Datum: the centre line of a 40 mm wide frame rail, at the middle of the post, on top of the 2 mm deck that covers the rail.

- Joins an upright of the upper cabinet to the rail, so that the upper frame can be taken off.
- The upright is a steel tube, 20 × 60 mm, with its long side along the rail. Its centre is 10 mm outboard, so its outer face is flush with the rail's side.
- One M8 bolt passes down through deck and rail, on the centre line and 50 mm along from the post's middle.
- Outer panels lie against the upright's outer face, in the plane of the rail's side, and at the rear posts also against its end face, on the side away from the bolt; nothing may project beyond these faces.
- At the middle posts the flange of an inner wall lies against the upright's inboard face, from 15 mm behind the post's middle to 17 mm toward the bolt. It ends 1 mm above a 4 mm foot.
- Load: up to 500 N downward. Panels brace the cabinet sideways.
- Indoors.
- 900 a year.

The weight goes straight down from the post into the rail. The foot therefore only has to spread it and bring the bolt out to where a key can reach it. A flat plate does that: S235, 4 mm thick, laser-cut and welded under the tube. The welds run across the tube's bolt side and along 10 mm at each end of its inboard side; between these the wall's flange needs the room. The other two sides are flush with the plate and stay unwelded, since a bead there would push the panels out.

It is 40 mm wide, like the rail, so its edge stays flush with the outer panels' plane. One end stops 30 mm from the post's middle, level with the tube's end face. The other runs to 65 mm, which leaves 15 mm beyond the bolt's centre.

The hole is 9 mm for M8. Its centre lies 20 mm from the tube's face, so a 13 mm bolt head clears the tube by 13.5 mm and leaves room for the weld.

The outline is symmetrical across the rail. The same blank serves both sides of the cabinet.

The part in FreeCAD (millimetres):

```python
"""Post foot."""

import FreeCAD as App
import Part
from FreeCAD import Vector

CLEAR = {2.5: 2.9, 3: 3.4, 4: 4.5, 5: 5.5, 6: 6.6, 8: 9, 16: 17.5}

SQUARE = 40
DEEP = 60
POST_FOOT_T = 4
POST_BOLT_OFFSET = 50

foot = Part.makeBox(SQUARE, DEEP / 2 + POST_BOLT_OFFSET + 15, POST_FOOT_T, Vector(-SQUARE / 2, -DEEP / 2, 0))
hole = Part.makeCylinder(CLEAR[8] / 2, POST_FOOT_T, Vector(0, POST_BOLT_OFFSET, 0))

result = foot.cut(hole)
Part.show(result)
```
